A wafer robot's arm finds its home angle when a cam on the turning carriage passes an inductive switch. This part holds that switch under the disc that carries the arm.

- Switch: smooth barrel, 4 mm across and 24 mm long, lying radially, 11.5 mm below the disc.
- The cam's radius is 35 mm. The gap to the switch is set to 0.3 mm with a feeler, and must then stay.
- Disc: 6 mm thick, with countersunk holes for M3 x 12 screws, 20 mm to each side of the switch, on a line that passes 50 mm from the turn axis. Between them a 6 mm hole lets a key through from above.
- Room: 44 to 62 mm from the turn axis. A belt runs 17 mm below the disc.
- No load but the pull of a thin cable.
- 120 a year; 18 to 28 °C.

Setting a 0.3 mm gap needs a switch that slides freely and then locks, with the key coming from above because the space below is taken by the belt. A small bar under the disc does both. It is milled from 6061-T6, 50 x 6 x 15 mm.

A 4.1 mm cross hole takes the 4 mm barrel. An M3 thread runs down into it from the top face, in line with the disc's key hole, and its set screw clamps the switch.

The bar is 15 mm high, which puts 1.45 mm of metal under the cross hole and leaves 2 mm to the belt. At 6 mm thick it lies between 47 and 53 mm from the turn axis. The switch's face then stands 47 - 35.3 = 11.7 mm in front of the bar, so the bar's own metal is well away from the sensing face.

Two M3 threads, 9 mm deep and 40 mm apart, hold it to the disc; the screws enter by 6 mm. Two screws also stop it from turning.

CAD program (CadQuery, mm):

```python
"""Sensor bar.

The origin is the middle of its underside, 15 mm below the disc and 50 mm from the turn axis; z points up to the disc, and y away from the axis.
Names that end in _Z are heights in the robot, not in the bar.
"""

import cadquery as cq

DISC_Z = 234
TURN_PULLEY_Z = 208
TURN_PULLEY_HEIGHT = 12
BAR = (50, 6, 15)
BAR_SCREWS_X = (-20, 20)
BAR_TAPPED = 9
SENSOR_D = 4
CARRIAGE_TOP_Z, CARRIAGE_TOP = TURN_PULLEY_Z + TURN_PULLEY_HEIGHT, 5
TURN_SENSOR_Z = CARRIAGE_TOP_Z + CARRIAGE_TOP / 2

length, thick, height = BAR
down = DISC_Z - TURN_SENSOR_Z

result = (
    cq.Workplane("XY")
    .box(length, thick, height, centered=(True, True, False))
    .faces(">Z")
    .workplane(origin=(0, 0, height))
    .pushPoints([(x, 0) for x in BAR_SCREWS_X])
    .hole(3, BAR_TAPPED)
    .faces(">Z")
    .workplane(origin=(0, 0, height))
    .hole(3, down)
    .faces(">Y")
    .workplane(origin=(0, thick / 2, height - down))
    .hole(SENSOR_D + 0.1)
)
```
